Needed: the underside of a drone's hollow front right arm, which is also its landing leg and lower hinge journal. 200,000 a year.

Datum: rotor axis; x outward, y toward the nose, z up from the arm's underside. The floor is at z = -30.5.

- The arm has 1.1 mm pilot holes for 1.4 mm screws at (-8.8, ±6.4), (10.7, 0) and (-54.1, -1.1). Its pod is 8.26 mm in inner and 9.2 mm in outer radius, with a lug of 7.2 mm radius round x = 5.3. The beam is 11.6 mm wide along the motor and narrows to 10.7 mm; the knuckle round the hinge is 5.7 mm in outer and 4.7 mm in inner radius. Toward the root the underside rises to z = 2.2.
- Lower rotor bush: 3 mm outside, 1.6 long, flange seated at z = 2.4, in line with one in the arm. A press must reach the shaft from below.
- Motor 8.5 x 20 mm, axis at z = 5.6, from x = -7 to -27: keep it seated and let cooling air out.
- Hinge at (-66.6, -3.3): a 7.4 mm pocket in the body from z = -0.9 to 2.0. A sprung bump of 0.7 mm radius presses there with 3.7 N, at 158° from +x when open and 263° when folded; it must click at both.
- Landing: 30 N upward at x = 6.2, y = 0. The arm's upper hinge bearing is centred at z = 9.9.

Everything that must line up with the arm from below goes into one ABS moulding with a 1.05 mm floor. Two curved lips of 8.25 mm radius fit the pod almost without play, which keeps the two bushes in line. The bush's boss is open underneath for the press.

The leg is an oval of 12.4 x 5.6 mm that tapers to 6.6 x 3.2. It is cored down to z = -24, so its wall stays near the floor's thickness; the 6.5 mm of toe below are solid and up to 3.7 mm thick, which may leave sink marks. At the core's end 30 N gives only about 2 MPa. The hinge is harder worked: the leg stands 72.8 mm away and the bearings are 9.3 mm apart, so the journal sees 235 N. At 7.2 mm across with a 4.4 mm core, it bends at about 12 MPa, somewhat more at the notches. In so short a stub shear counts for more: 9 MPa on average and about 18 MPa at its peak, where ABS yields at some 24 MPa. The notch for the folded position thins the wall near that peak and uses up the margin there, but the ring as a whole yields only at about 380 N.

Two notches, 0.36 mm deep, catch the bump in the open and folded positions. Pads press the motor up, and six slots of 4.1 x 1.8 mm let the air out.

The model, in CadQuery:

```python
"""Front right cover."""

import math
import cadquery as cq

WALL = 0.95
TIGHT = 0.04
SMALL_CLEAR = 1.6
LEVEL, HEADING = 30.5, -22
ROWS = ((-3, 0, 11.2), (-28, 0, 11.4), (-46, 0, 11.8), (-51, 0.6, 10.8), (-57, 1.6, 8.4), (-66.6, 3.3, 8.4))  # x, middle, height
UNDERSIDE = ((-29, 0), (-50, 2.2))
ARM_HALF, MOTOR_HALF, ARM_DRAFT, ARM_BLEND, KNUCKLE_R, FOLD = 5.4, 5.8, 1.5, 2, 5.7, 105
DOME_R = 9.3
DOME_TOP = 13.6
LUG_X = 5.3
LUG_R = 7.3
LUG_TOP = 5.8
VENT_X = -11.8
VENT_PITCH = 5.2
OUTLET_Y, OUTLET = 2.7, (4.1, 1.8)  # the cooling air's way out
COVER_SCREW = (-8.8, 6.4)
COVER_T = 1.05
TIP_SCREW, ROOT_SCREW = 10.7, 12.5  # from the rotor axis and from the hinge
LIP_R = DOME_R - WALL - 0.1
PLUG_R = KNUCKLE_R - WALL - 0.1
LEG_X, LEG_ROOT, LEG_TIP, LEG_CORE = 6.2, (5.6, 12.4), (3.2, 6.6), 24
CAM_R = 3.6
CAM_H = 3
CAM_CORE = 4.4
NOTCH = 0.36
BUMP_R = 0.7
MOTOR_D = 8.5
MOTOR_LENGTH = 20
MOTOR_X = -7
MOTOR_Z = 5.6
CRADLES = (-8.6, -25.4)
CROWN_ROOT = 1.83
BUSH_D = 3
BUSH_FLANGE = (3.8, 0.4)
BUSH_BOSS = 5
GEAR_T = 0.8
END_PLAY = 0.2
LIFT = 0.03  # the oil film between the shaft's flange and the upper bush, which takes the thrust
GEAR_FOOT = MOTOR_Z - CROWN_ROOT - GEAR_T
LOWER_BUSH = GEAR_FOOT + LIFT - END_PLAY - BUSH_FLANGE[1]  # at rest the gear sinks onto this bush, away from the pinion


def tan(degrees):
    return math.tan(math.radians(degrees))


def polar(r, degrees, centre=(0, 0)):
    return centre[0] + r * math.cos(math.radians(degrees)), centre[1] + r * math.sin(math.radians(degrees))


def spun(profile, at=(0, 0), angle=360):
    """A profile of (radius, z) revolved about an upright axis through at."""
    return cq.Workplane("XZ", origin=(*at, 0)).polyline(profile).close().revolve(angle, (0, 0, 0), (0, 1, 0))


def section(x, middle, height):
    """The beam's outline across x."""
    half = MOTOR_HALF if x >= MOTOR_X - MOTOR_LENGTH - 1 else ARM_HALF
    foot, edge = half - low * tan(ARM_DRAFT), half - height * tan(ARM_DRAFT)
    return cq.Wire.makePolygon(
        [(x, middle - foot, low), (x, middle + foot, low), (x, middle + edge, height), (x, middle - edge, height)],
        close=True,
    )


def round_of(r0, r1, top, at):
    return spun([(0, low), (r0, low), (r1, top), (0, top)], at)


low = -1
(x0, y0, top), (x1, y1, _) = ROWS[-1], ROWS[-2]
hinge, root = (x0, y0), UNDERSIDE[-1][1]

# Beam, knuckle and gear pod, of which the cover is the lowest layer
line = [(20, 0), *UNDERSIDE, (-90, root)]
layer = (
    cq.Workplane("XZ")
    .polyline(line + [(x, z + COVER_T) for x, z in reversed(line)])
    .close()
    .extrude(20, both=True)
)
cover = (
    cq.Workplane(obj=cq.Solid.makeLoft([section(*row) for row in ROWS], True))
    .union(round_of(KNUCKLE_R + 0.1, KNUCKLE_R - 0.15, top + 0.1, hinge))
    .union(round_of(DOME_R + 0.05, DOME_R - 0.3, DOME_TOP - 2.3, (0, 0)))
    .union(round_of(LUG_R + 0.05, LUG_R - 0.2, LUG_TOP, (LUG_X, 0)))
    .intersect(layer)
)
# The two upright edges where the beam meets the dome
cover = cover.edges(cq.selectors.BoxSelector((-8, -6.5, 0.1), (-6.5, 6.5, 0.9))).fillet(ARM_BLEND)

# Where the screws bear: two beside the motor, one outboard of the leg, one at the root
screws = [
    COVER_SCREW,
    (COVER_SCREW[0], -COVER_SCREW[1]),
    (TIP_SCREW, 0),
    (x0 + ROOT_SCREW, round(y0 + (y1 - y0) * ROOT_SCREW / (x1 - x0), 1)),
]
cover = cover.union(cq.Workplane("XY").pushPoints(screws[:2]).circle(3.46 / 2).extrude(COVER_T))

# Two rows of three slots along the motor
vents = (
    cq.Workplane("XY", origin=(VENT_X - VENT_PITCH, 0, -1))
    .rarray(VENT_PITCH, 2 * OUTLET_Y, 3, 2)
    .rect(*OUTLET)
    .extrude(4)
    .edges("|Z")
    .fillet(0.4)
)
cover = cover.cut(vents)

# Lips that fit the pod without play, so that the two bushes stand in line; a plug that passes the cam's load into the knuckle
lip = spun(
    [
        (LIP_R - 1.1, 0.5),
        (LIP_R, 0.5),
        (LIP_R, COVER_T + 1),
        (LIP_R - 0.2, COVER_T + 1.5),
        (LIP_R - 1.1, COVER_T + 1.5),
    ],
    angle=140 - 55,
).rotate((0, 0, 0), (0, 0, 1), 55)
plug = spun(
    [
        (0, root + 0.5),
        (PLUG_R, root + 0.5),
        (PLUG_R, root + COVER_T + 0.6),
        (PLUG_R - 0.3, root + COVER_T + 0.9),
        (0, root + COVER_T + 0.9),
    ],
    hinge,
)
cover = cover.union(lip).union(lip.mirror("XZ")).union(plug)

# Pads that clamp the motor, and the bush's boss; it is open below, where a press backs the shaft while the hub goes on
pads = (
    cq.Workplane("XY", origin=(0, 0, 0.5))
    .pushPoints([(rib, 0) for rib in CRADLES])
    .rect(WALL, 2.4)
    .extrude(MOTOR_Z - (MOTOR_D - TIGHT) / 2 - 0.5)
)
boss = cq.Workplane("XY", origin=(0, 0, 0.5)).circle(BUSH_BOSS / 2).extrude(LOWER_BUSH - 0.5)
bore_r = (BUSH_D - TIGHT) / 2
bore = spun([(0, LOWER_BUSH), (bore_r + 0.2, LOWER_BUSH), (bore_r, LOWER_BUSH - 0.3), (bore_r, 0), (0, 0)])
cover = cover.union(pads).union(boss).cut(bore)

# The cam, which is the lower journal, with its two detent notches
cam = spun(
    [
        (CAM_CORE / 2, root + 0.5),
        (CAM_CORE / 2, root - CAM_H),
        (CAM_R - 0.3, root - CAM_H),
        (CAM_R, root - CAM_H + 0.3),
        (CAM_R, root + 0.5),
    ],
    hinge,
)
leaf = 180 - HEADING
notches = (
    cq.Workplane("XY", origin=(0, 0, root - CAM_H))
    .pushPoints([polar(CAM_R - NOTCH + BUMP_R, leaf - turn, hinge) for turn in (0, FOLD)])
    .circle(BUMP_R)
    .extrude(CAM_H)
)
cover = cover.union(cam).cut(notches)

cover = cover.cut(cq.Workplane("XY", origin=(0, 0, -1)).pushPoints(screws).circle(SMALL_CLEAR / 2).extrude(6))

# The leg, hollow from above
toe = 0.8 - LEVEL
leg = (
    cq.Workplane("XY", origin=(LEG_X, 0, 0))
    .ellipse(*(v / 2 for v in LEG_ROOT))
    .workplane(offset=toe)
    .ellipse(*(v / 2 for v in LEG_TIP))
    .workplane(offset=-LEVEL - toe)
    .ellipse(*((v - 1.2) / 2 for v in LEG_TIP))
    .loft(ruled=True)
)
core_end = [a + (b - a) * LEG_CORE / LEVEL - 2 * COVER_T for a, b in zip(LEG_ROOT, LEG_TIP)]
leg_core = (
    cq.Workplane("XY", origin=(LEG_X, 0, COVER_T + 0.1))
    .ellipse(*(v / 2 - COVER_T for v in LEG_ROOT))
    .workplane(offset=-LEG_CORE - COVER_T - 0.1)
    .ellipse(*(v / 2 for v in core_end))
    .loft(ruled=True)
)
cover = cover.union(leg).cut(leg_core)

result = cover.mirror("XZ")
```
